- The moving plate of a small delta robot. Six rods hold it, and it carries the motor that turns a suction nozzle. Every gram costs speed.
- Datum: centre of the plate at mid-thickness.
- Rods: six ball studs with M5 threads 9 mm long, in three pairs at 60, 180 and 300 degrees. The studs of a pair share a line at radius 35 mm, square to the radius, and their collars seat 26 mm apart. Each rod pushes or pulls with up to 45 N. Studs are changed during repairs.
- Motor, on top: 15 mm pilot, four M2 screws from below on a 16 mm square. Its shaft reaches 20 mm down, and the last 9 mm must stay free for the nozzle holder.
- Lead clips: an M3 spacer on top at radius 27 mm, 0 degrees.
- 120 a year.

The stud threads decide this piece. M5 holes run edgewise through a 10 mm plate, with 2.5 mm of metal above and below, and studs go in and out at each repair. 7075 is much stronger than 6061 at nearly the same weight, so I mill the plate from that.

Ten millimetres also leave 1 mm between plate and nozzle holder. Each pair of studs shares one through thread, 26 mm long, so the two sit on one line. Three lobes carry the pairs and end 6 mm beyond the threads' axes.

Slots of 9 x 16 mm between motor and lobes save weight and leave 5.5 mm beside the threads. The M2 heads sink 2.5 mm into the underside. A small lug, 9 mm wide, holds the clip spacer between two lobes.

The part in build123d (millimetres):

```python
"""Platform."""

import math
from build123d import *

CLEAR = {2: 2.2, 2.5: 2.9, 3: 3.4, 4: 4.5, 5: 5.5, 6: 6.6, 8: 9}  # ISO 273
COUNTERBORE = {2: 4.4, 3: 6.2, 4: 8, 5: 10, 6: 11, 8: 14}
SLIP = 0.02  # on the bore that slips over the motor's pilot
LEAD_IN = 0.5
X, Y, Z = Vector(1, 0, 0), Vector(0, 1, 0), Vector(0, 0, 1)
SIDES = (-1, 1)
LEG_ANGLES = (180, 300, 60)
PLATFORM_R = 35
TIP_W = 26
STUD_THREAD = 5
PLATFORM_T = 10
PLATFORM_NOSE = 6
PLATFORM_SLOT = (22.5, 9, 16)
PLATFORM_CBORE = 2.5
PLATFORM_LUG = (31, 9)  # it carries the post with the leads' clips: reach, width
STEPPER_PILOT = 15
STEPPER_PITCH = 16
STEPPER_BOLTS = [(s * STEPPER_PITCH / 2, t * STEPPER_PITCH / 2) for s in SIDES for t in SIDES]
ELBOW_TURN = 15
CLIP_REACH = 7
CLIP_POST_R = 26
CLIP_POST = Rot(0, 0, ELBOW_TURN) * Pos(CLIP_POST_R, -CLIP_REACH, PLATFORM_T / 2)
UP = (Align.CENTER, Align.CENTER, Align.MIN)


def spot(place, *point):
    return tuple((place * Pos(*point)).position)


def level(points, z):
    return [(x, y, z) for x, y in points]


def pegs(points, way, d, length, mode=Mode.ADD):
    with Locations(*(Plane(p, z_dir=way) for p in points)):
        Cylinder(d / 2, length, align=UP, mode=mode)


def holes(points, way, d, depth):
    pegs(points, way, d, depth, Mode.SUBTRACT)


def counterbored(points, way, m, depth, through):
    holes(points, way, CLEAR[m], through)
    holes(points, way, COUNTERBORE[m], depth)


def lead_in(points, way, d, size=LEAD_IN):
    """A 90 degree countersink at the mouth of a bore."""
    with Locations(*(Plane(p, z_dir=way) for p in points)):
        Cone(d / 2 + size, d / 2, size, align=UP, mode=Mode.SUBTRACT)


def outline(*corners):
    """A polygon; a third number rounds that corner."""
    with BuildSketch() as sketch:
        area = sum(a[0] * b[1] - b[0] * a[1] for a, b in zip(corners, corners[1:] + corners[:1]))
        Polygon(*(c[:2] for c in (corners if area > 0 else corners[::-1])), align=None)
        for corner in (c for c in corners if len(c) > 2 and c[2]):
            fillet(sketch.vertices().sort_by_distance((*corner[:2], 0))[0], corner[2])
    return sketch.sketch


def prism(sketch, axis, start, end, mode=Mode.ADD):
    """Extrudes a sketch along X (drawn in y, z), Y (drawn in x, z) or Z (drawn in x, y)."""
    plane = Plane.YZ if axis == X else Plane.XZ if axis == Y else Plane.XY
    extrude(Pos(axis * start) * (plane * sketch), amount=end - start, dir=axis, mode=mode)


def rounded_rectangle(w, h, r, at=((0, 0),)):
    with BuildSketch() as sketch:
        with Locations(*at):
            RectangleRounded(w, h, r)
    return sketch.sketch


half, nose, top = TIP_W / 2, PLATFORM_R + PLATFORM_NOSE, PLATFORM_T / 2
lobe = [(nose, -half, 2), (nose, half, 2), (half / math.sqrt(3), half, 5.5)]
corners = [(*spot(Rot(0, 0, a), u, v, 0)[:2], r) for a in LEG_ANGLES for u, v, r in lobe]
reach, side = PLATFORM_LUG[0], PLATFORM_LUG[1] / 2
root = (2 * half + side) / math.sqrt(3)
lug = [(root, -side, 3.2), (reach, -side, 3), (reach, side, 3), (root, side, 3.2)]  # between the second lobe and the third
with BuildPart() as platform:
    prism(outline(*corners[:5], *lug, *corners[6:]), Z, -top, top)
    holes([CLIP_POST.position], -Z, 3, PLATFORM_T)
    for a in LEG_ANGLES:
        prism(Rot(0, 0, a) * rounded_rectangle(*PLATFORM_SLOT[1:], 3.5, [(PLATFORM_SLOT[0], 0)]), Z, -top, top, Mode.SUBTRACT)
        holes([spot(Rot(0, 0, a), PLATFORM_R, -half, 0)], spot(Rot(0, 0, a), 0, 1, 0), STUD_THREAD, TIP_W)
    holes([(0, 0, top)], -Z, STEPPER_PILOT + SLIP, PLATFORM_T)
    lead_in([(0, 0, top)], -Z, STEPPER_PILOT + SLIP)
    counterbored(level(STEPPER_BOLTS, -top), Z, 2, PLATFORM_CBORE, PLATFORM_T)

result = platform.part
```
